- Closes the battery hatch of an inspection robot and carries its lidar and power button. Opened by hand to change the battery.
- Datum: ground at the robot's middle; z up, rear +y. Millimetres.
- Deck at z 83, 2.2 thick, hatch 124 wide, y −40 to 110, corners 12. M4 thread in the deck at (0, −63).
- Gasket to be compressed: foam 4 wide, 3 thick, 10 kPa when squeezed by a third.
- Lidar axis at (0, 1.5): neck 36 with an O-ring 37 across, of 1.5 cord on a 34 groove; enters from below. Its square body ends at z 83.2; its support plate screws up at z 66, (±25, 1.5 ± 12), with M3 screws. Scan plane z 93.5.
- Button thread M16 at (0, 98). Two light strips, 38 × 4.6, at the rear.
- 25 N of payload on top at y 50. Rain and splashes, IP53.
- 150 a year.

PA12, sintered flat and painted, gives the hooks, bosses and wire ways in one piece without tools.

The top stops at z 91.5, 2 mm under the scan. A channel at z 87.5 runs back from the lidar, and a raised pad round the lidar is open in front so that water drains.

The gasket lies in a groove 2 mm deep, which squeezes it by a third. Its 2,200 mm² then push up with about 22 N. Two hooks reach 3.2 mm under the hatch's rear edge and one screw holds the front, through a lug of 2.6 mm. The light strips' wire ways cross over the gasket into the hatch, so rain could pass it there: once the wires are in, each way is plugged over the gasket with 4 mm of polyurethane sealant.

The lidar's hole is 36.4 mm, so the 1.5 mm cord sits in 1.2 mm and is squeezed by a fifth. A collar below flares at 20° to 37.6 mm, wider than the ring, so the ring enters without being cut.

Four bosses come down to z 66 for the lidar's plate. Their holes, 4 mm wide and 7 deep, take M3 inserts 5 mm long, set with heat. The general wall is 2.5 mm.

The part in CadQuery (millimetres):

```python
"""Cover."""

from math import radians, sqrt, tan
import cadquery as cq

LIDAR_Y = 1.5
CLEAR = {2: 2.4, 2.5: 2.9, 3: 3.4, 4: 4.5}
SIDE = 97.5
WALL = 2.2
DECK = 83
HATCH_W, HATCH_Y, HATCH_R = 124, (-40, 110), 12  # hatch under the cover, over the battery and the sockets
BOSS_D = 8
STRIP = (4.6, 38, 0.8)
STRIP_X = 93
REAR_STRIP_Y = 97
STRIP_SEAT = 0.4
COVER_HALF, COVER_FRONT, COVER_REAR, COVER_EDGE, COVER_TOP, COVER_BEVEL = 77, -63, 127, 86, 91.5, 5.5
COVER_FRONT_R, COVER_REAR_R, COVER_CORNER, COVER_WALL = 210, 520, 20, 2.5
WING_ROOT, WING_TIP, WING_CREASE, WING_SLOPE = 60, 69, 70.5, 15.5
CHANNEL_HALF, CHANNEL_Y, CHANNEL_Z = 35.5, 4, 87.5
PAD_HALF, PAD_REAR, PAD_TOP, SLOPE_RUN = 27, 79, 91, 2.7
BUTTON_Y, BUTTON_SEAT, BUTTON_THREAD = 98, 0.6, 16  # 16 mm panel button, M16 x 1
LATCH_Y = -63
KNOB_D = 12.5
NOTCH_R = 11.5
LUG_T = 2.6
GASKET_W = 4
GASKET_GROOVE = 2
GASKET_OFFSET = 1.5
HOOK_X, HOOK_W, HOOK_REACH = 38, 14, 3.5
LOOM_START = (26, 30)
LIDAR_HOLE = 36.4
LIDAR_Z = 66
LIDAR_DRAIN = 20
LIDAR_COLLAR, SEAL_LEAD_IN, SEAL_BLENDS = (2.5, 1.6), 20, (0.3, 2)  # wall and depth of the collar under the hole; its cone, rounded at both ends, eases the greased O-ring in
LIDAR_MOUTH = LIDAR_HOLE + 2 * LIDAR_COLLAR[1] * tan(radians(SEAL_LEAD_IN))
BRACKET_SCREWS = [(x, y) for x in (-25, 25) for y in (-12, 12)]
BUNDLE = 3.6
BRIDGE, BRIDGE_SLOT = (5, 2, 8), (3.4, 2)  # the bar that a tie goes round: width, thickness and length; the slot behind it
LOOM_DROP = BUNDLE / 2 + BRIDGE[1] + BRIDGE_SLOT[1]
STRIP_HOLE, STRIP_WAY, STRIP_LEAD = 4.4, (3.4, 3.2), STRIP[1] / 2 - 3  # a strip's two-pole SH plug, 3 x 2.8, passes them
STRIP_BRIDGE = DECK + GASKET_GROOVE + 1


def both_sides(points):
    return points + [(-x, *rest) for x, *rest in points[::-1]]


def oblong(width, length, centre=(0, 0), z=0):
    return cq.Workplane("XY", origin=(*centre, z)).slot2D(length, width, 90)


def bore(d, depth, origin):
    """A hole from the origin downward."""
    return cq.Workplane("XY", origin=origin).circle(d / 2).extrude(-depth)


def tie_bridge(depth=LOOM_DROP):
    """What a cable tie holds leads on. They run along z, and the wall that it stands on lies at this depth under them."""
    slot = cq.Workplane("XY", origin=(0, -BUNDLE / 2 - BRIDGE[1] - BRIDGE_SLOT[1], 0)).box(
        BRIDGE[0], BRIDGE_SLOT[1], BRIDGE_SLOT[0], centered=(True, False, True)
    )
    return (
        cq.Workplane("XY", origin=(0, -depth, 0))
        .box(BRIDGE[0], depth - BUNDLE / 2, BRIDGE[2], centered=(True, False, True))
        .cut(slot)
    )


COVER_TIE = cq.Location(cq.Plane((*LOOM_START, CHANNEL_Z - COVER_WALL - LOOM_DROP), (0, 1, 0), (-1, 0, 0)))


def on_wing(side):
    z = COVER_TOP - (STRIP_X - WING_CREASE) * tan(radians(WING_SLOPE))
    return cq.Workplane(cq.Plane(cq.Location((side * STRIP_X, REAR_STRIP_Y, z), (0, 1, 0), side * WING_SLOPE)))


def hatch(grow, z, height):
    return (
        cq.Workplane("XY", origin=(0, sum(HATCH_Y) / 2, z))
        .rect(HATCH_W + 2 * grow, HATCH_Y[1] - HATCH_Y[0] + 2 * grow)
        .extrude(height)
        .edges("|Z")
        .fillet(HATCH_R + grow)
    )


def cover_outline(inset=0, z=0):
    half, wing, shift = COVER_HALF - inset, SIDE - inset / 5, 0.65 * inset
    front = COVER_FRONT + COVER_FRONT_R - sqrt((COVER_FRONT_R - inset) ** 2 - half**2)
    rear = COVER_REAR - COVER_REAR_R + sqrt((COVER_REAR_R - inset) ** 2 - wing**2)
    root, tip = WING_ROOT + shift, WING_TIP + 1.3 * inset
    wire = (
        cq.Workplane("XY", origin=(0, 0, z))
        .moveTo(-half, front)
        .threePointArc((0, COVER_FRONT + inset), (half, front))
        .lineTo(half, root)
        .lineTo(wing, tip)
        .lineTo(wing, rear)
        .threePointArc((0, COVER_REAR - inset), (-wing, rear))
        .lineTo(-wing, tip)
        .lineTo(-half, root)
        .close()
        .val()
    )
    for x, y, r in ((half, front, COVER_CORNER - inset), (half, root, 14 + inset), (wing, tip, 4), (wing, rear, 6)):
        corners = [v for v in wire.Vertices() if abs(abs(v.X) - x) < 0.001 and abs(v.Y - y) < 0.001]
        wire = wire.fillet2D(r, corners)
    return wire


def channel(half, z):
    return oblong(2 * half, 200 + 2 * half, (0, CHANNEL_Y + 100), z)


def pad(inset, z):
    return oblong(2 * (PAD_HALF - inset), PAD_REAR - LIDAR_Y + PAD_HALF - 2 * inset, (0, (PAD_REAR + LIDAR_Y - PAD_HALF) / 2), z)


def loft(*sections):
    return cq.Solid.makeLoft([s.val() for s in sections])


def make_cover():
    under = CHANNEL_Z - COVER_WALL
    body = cq.Workplane(
        obj=cq.Solid.makeLoft(
            [cover_outline(0, DECK), cover_outline(0, COVER_EDGE), cover_outline(COVER_BEVEL, COVER_TOP)], True
        )
    )
    for side in (1, -1):
        body = body.cut(on_wing(side).box(60, 400, 10, centered=(True, True, False)))
        body = body.cut(on_wing(side).workplane(offset=-STRIP_SEAT).slot2D(STRIP[1] + 0.4, STRIP[0] + 0.4, 90).extrude(2))
    body = body.cut(loft(channel(CHANNEL_HALF - SLOPE_RUN, CHANNEL_Z), channel(CHANNEL_HALF + SLOPE_RUN, 2 * COVER_TOP - CHANNEL_Z)))
    body = body.union(loft(pad(0, CHANNEL_Z), pad(SLOPE_RUN, PAD_TOP)))
    body = body.cut(
        cq.Solid.makeCone(LIDAR_HOLE / 2 + 1, PAD_HALF - SLOPE_RUN - 0.6, PAD_TOP - CHANNEL_Z + 0.2, cq.Vector(0, LIDAR_Y, CHANNEL_Z))
    )
    body = body.cut(bore(LIDAR_HOLE, 6, (0, LIDAR_Y, CHANNEL_Z)))
    drain = [(LIDAR_DRAIN / 2, CHANNEL_Z), (LIDAR_DRAIN / 2 + 2 * SLOPE_RUN, PAD_TOP + 0.2)]
    body = body.cut(cq.Workplane("XZ", origin=(0, LIDAR_Y, 0)).polyline(both_sides(drain)).close().extrude(PAD_HALF + 1))
    body = body.cut(cq.Solid.makeCone(11, 12.5, 1, cq.Vector(0, BUTTON_Y, CHANNEL_Z - BUTTON_SEAT)))
    body = body.cut(bore(BUTTON_THREAD + 0.3, 6, (0, BUTTON_Y, CHANNEL_Z - BUTTON_SEAT)))
    body = body.union(cq.Workplane("XY", origin=(0, LATCH_Y, DECK)).circle(KNOB_D / 2 + 0.3).extrude(LUG_T))
    notch = [
        oblong(2 * r, 2 * r + 20, (0, LATCH_Y - 8), z)
        for r, z in ((NOTCH_R - 2.5, DECK + LUG_T), (NOTCH_R + 0.4, COVER_TOP + 1))
    ]
    body = body.cut(loft(*notch))
    body = body.cut(bore(CLEAR[4], 4, (0, LATCH_Y, DECK + LUG_T)))

    # the hollow underside with its gasket groove, the lidar's collar and bosses, the loom's bridge, hooks and wire ways
    body = body.cut(hatch(0, DECK, under - DECK))
    rise = COVER_TOP - CHANNEL_Z
    body = body.cut(hatch(0, under, rise).cut(channel(CHANNEL_HALF + COVER_WALL, under).extrude(rise)))
    body = body.cut(oblong(36, 44, (0, 50), under).extrude(PAD_TOP - CHANNEL_Z))
    body = body.cut(
        hatch(GASKET_OFFSET + GASKET_W + 0.3, DECK, GASKET_GROOVE).cut(hatch(GASKET_OFFSET - 0.3, DECK, GASKET_GROOVE))
    )
    body = body.union(
        cq.Workplane("XY", origin=(0, LIDAR_Y, under)).circle(LIDAR_HOLE / 2 + LIDAR_COLLAR[0]).extrude(-LIDAR_COLLAR[1])
    )
    body = body.cut(
        cq.Solid.makeCone(LIDAR_MOUTH / 2, LIDAR_HOLE / 2, LIDAR_COLLAR[1], cq.Vector(0, LIDAR_Y, under - LIDAR_COLLAR[1]))
    )
    for d, r in zip((LIDAR_MOUTH, LIDAR_HOLE), SEAL_BLENDS):
        body = body.edges("%CIRCLE").filter(lambda e: abs(2 * e.radius() - d) < 0.001).edges("<Z").fillet(r)
    screws = cq.Workplane("XY", origin=(0, LIDAR_Y, LIDAR_Z)).pushPoints(BRACKET_SCREWS)
    body = body.union(screws.circle(BOSS_D / 2).extrude(under - LIDAR_Z))
    screws = cq.Workplane("XY", origin=(0, LIDAR_Y, LIDAR_Z)).pushPoints(BRACKET_SCREWS)
    body = body.cut(screws.circle(4 / 2).extrude(7))
    body = body.union(tie_bridge().val().moved(COVER_TIE))
    y, z = HATCH_Y[1] - 0.3, DECK - WALL
    hook = [(y - 4, under + 1), (y - 4, z - 3), (y + HOOK_REACH, z - 3), (y + HOOK_REACH, z - 0.8), (y + 1.5, z), (y, z), (y, under + 1)]
    for side in (1, -1):
        body = body.union(
            cq.Workplane("YZ", origin=(side * (HOOK_X - HOOK_W / 2), 0, 0)).polyline(hook).close().extrude(HOOK_W / 2, both=True)
        )
        end, start = side * (STRIP_X + 1.2), side * (HATCH_W / 2 - 2)
        crease, roof = side * WING_CREASE, STRIP_BRIDGE + STRIP_WAY[1]
        way = [(end, DECK), (end, DECK + 1.4), (crease, roof), (start, roof), (start, STRIP_BRIDGE), (crease, STRIP_BRIDGE), (crease, DECK)]
        body = body.cut(
            cq.Workplane("XZ", origin=(0, REAR_STRIP_Y - STRIP_LEAD, 0)).polyline(way).close().extrude(STRIP_WAY[0] / 2, both=True)
        )
        body = body.cut(bore(STRIP_HOLE, 10, (side * STRIP_X, REAR_STRIP_Y - STRIP_LEAD, COVER_TOP)))
    return body


result = make_cover()
```
